An air cylinder moves a servo screwdriver 60 mm down on a rail, and this piece links them. Datum, with the driver up: the nose's tip on the bit's axis, x outward, z up.

- Two guide blocks, 27 mm wide, faces at x -50.5, centres at z 210 and 318; M3 at y ±10, ±7.5 mm in height.
- Driver's shelf, at x -39.5, z 235 to 260: M4 at y 0, z 241 and y ±6, z 255; 3 mm dowels at y ±13.5, z 255.
- Spring ear, at y -18: M3 at x -39 and -31, z 304.
- Cylinder's yoke, on top: M4 at x -45, y ±5; cylinder axis at x -83.5.

The driver fills x -17.5 outward above z 260. A fixed plate behind ends at z 340. A carrier below, top at z 164, can rise 16 mm toward the slide. The cylinder pulls with 86 N, the bit pushes back with up to 50 N. 150 a year.

Cylinder and bit act at opposite sides of the rail, so the slide must resist tipping without adding much mass. It is milled from 6061 bar, tumbled and black anodised.

Measured from the rail's face at x -63.5, the two forces tip it with 86 × 20 + 50 × 63.5 = 4.9 N m. Over the 108 mm between the blocks that is only 45 N each. The blocks' face and a 2 mm shoulder for their edges are milled in one cut, which keeps the driver parallel to the rail.

The plate is 36 mm wide and 11 mm thick. It starts at z 182, so 2 mm is left when the carrier has risen fully. A 20 mm wide stem reaches z 405; after 60 mm of stroke the yoke still clears the fixed plate by 5 mm. The yoke bends that stem with 86 × 38.5 = 3.3 N m, or 8 MPa.

Above the shelf a boss thickens the slide to x -20 and gives the spring ear's screws their metal. A window lightens it. The boss starts at z 260.5, which leaves 0.5 mm over the shelf's top. The dowels already fix the shelf's height, so with no gap there a shelf a few hundredths of a millimetre too high wouldn't go on.

The model, in OpenSCAD:

```openscad
// Driver slide.

$fn = 96;
eps = 0.01;

RIGHT = [0, 90, 0];
LEFT = [0, -90, 0];
BACK = [-90, 0, 0];
DOWN = [180, 0, 0];
SIDES = [-1, 1];
DATUM_H = 2;  // of the shoulders that a guide's reference edge is pushed against
DOWEL_ROOM = 0.25;  // beyond a dowel's end
REAM_STOCK = 0.2;  // on the diameter
REAM_RUN_OUT = 0.6;  // drilled beyond the reamer
DOWEL_GRIP = 0.01;  // a dowel is pressed into the first of its two pieces
FOREARM_L = 260;

// The block of a profile rail
block_w = 27;
height = 13;
across = 20;
along = 15;

PLATE_END = 186.5;
BACK_X = PLATE_END - FOREARM_L;
BACK_T = 10;
FACE_X = BACK_X + BACK_T;
SLIDE_BLOCK_Z = [210, 318];
SLIDE_X = FACE_X + height;
SLIDE_Y = 18;
low = 182;
shoulder = 338;
top = 405;
SLIDE_FACE = SLIDE_X + 11;
SLIDE_BOSS_X = -20;
STEM_Y = 10;
YOKE_T = 8;
SHELF_Z = 250;
SHELF_T = 10;
HEEL_Z = 235;
DRIVER_Z = SHELF_Z + SHELF_T;
SHELF_ROOM = 0.5;  // between the shelf's top and the boss, as the dowels alone fix the shelf's height
EAR_Z = 298;
EAR_H = 12;

// Metric threads: pitch, clearance hole, counterbore
M3 = [0.5, 3.4, 6.5];
M4 = [0.7, 4.5, 8];

// Points on the joint faces
SLIDE_SCREWS = [for (z = SLIDE_BLOCK_Z, s = SIDES, t = SIDES) [SLIDE_X, s * across / 2, z + t * along / 2]];
SHELF_SCREWS = [[SLIDE_FACE, 0, HEEL_Z + 6], for (s = SIDES) [SLIDE_FACE, s * 6, SHELF_Z + SHELF_T / 2]];
SHELF_DOWELS = [for (s = SIDES) [SLIDE_FACE, s * 13.5, SHELF_Z + SHELF_T / 2]];
EAR_SCREWS = [for (x = [-39, -31]) [x, -SLIDE_Y, EAR_Z + EAR_H / 2]];
YOKE_SCREWS = [for (s = SIDES) [(SLIDE_X + SLIDE_FACE) / 2, s * 5, top]];

function arc(centre, r, from, to, n = 24) =
    [for (k = [0 : n]) let (a = from + (to - from) * k / n) centre + r * [cos(a), sin(a)]];

// The corners of a right half, and their mirror images.
function both(half) =
    concat(half, [for (k = [len(half) - 1 : -1 : 0]) [-half[k][0], half[k][1]]]);

module box(x0, x1, y0, y1, z0, z1) {
    translate([x0, y0, z0]) cube([x1 - x0, y1 - y0, z1 - z0]);
}

// An outline in (y, z), drawn out along x.
module prism(start, end) {
    translate([start, 0, 0]) rotate([90, 0, 90]) linear_extrude(end - start) children();
}

module facing(points, way) {
    for (p = points) translate(p) rotate(way) children();
}

// Clearance holes through the clamped length, and counterbores for the heads.
module clear(points, way, metric, grip, sunk) {
    facing(points, way) {
        translate([0, 0, -eps]) cylinder(d = metric[1], h = grip + 2 * eps);
        translate([0, 0, grip]) cylinder(d = metric[2], h = sunk);
    }
}

module tap(points, way, d, metric, length, grip) {
    pitch = metric[0];
    depth = ceil(2 * (length - grip + 1.5 * pitch)) / 2;
    facing(points, way) translate([0, 0, -eps]) {
        cylinder(d = d, h = depth + eps);
        cylinder(d = d - pitch, h = depth + 2 * pitch + eps);
    }
}

module ream(points, way, d, length) {
    bore = d - DOWEL_GRIP;
    drill = d - REAM_STOCK;
    depth = length / 2 + DOWEL_ROOM;
    end = depth + REAM_RUN_OUT;
    facing(points, way) rotate_extrude() polygon([
        [0, -eps], [bore / 2, -eps], [bore / 2, depth],
        [drill / 2, depth], [drill / 2, end], [0, end + 0.3 * drill]
    ]);
}

module slide_outline() {
    polygon(both(concat(
        arc([SLIDE_Y - 2, low + 2], 2, -90, 0),
        arc([SLIDE_Y - 2, shoulder - 2], 2, 0, 90),
        arc([STEM_Y + 4, shoulder + 4], 4, 270, 180),
        [[STEM_Y, top]]
    )));
}

difference() {
    prism(SLIDE_X - DATUM_H, SLIDE_BOSS_X) slide_outline();
    box(SLIDE_X - DATUM_H - eps, SLIDE_X, -SLIDE_Y - eps, block_w / 2, low - eps, top + eps);
    box(SLIDE_FACE, SLIDE_BOSS_X + eps, -SLIDE_Y - eps, SLIDE_Y + eps, low - eps, DRIVER_Z + SHELF_ROOM);
    box(SLIDE_FACE, SLIDE_BOSS_X + eps, -SLIDE_Y - eps, SLIDE_Y + eps, shoulder, top + eps);
    prism(SLIDE_FACE, SLIDE_BOSS_X + eps)
        hull() for (y = [-12 + 6, 12 - 6], z = [DRIVER_Z + 6 + 6, EAR_Z - 2 - 6])
            translate([y, z]) circle(6);
    clear(SLIDE_SCREWS, RIGHT, M3, grip = 5, sunk = 30);
    clear(SHELF_SCREWS, LEFT, M4, grip = 6, sunk = 6);
    ream(SHELF_DOWELS, LEFT, d = 3, length = 8);
    tap(EAR_SCREWS, BACK, 3, M3, length = 12, grip = 6);
    tap(YOKE_SCREWS, DOWN, 4, M4, length = 16, grip = YOKE_T);
}
```
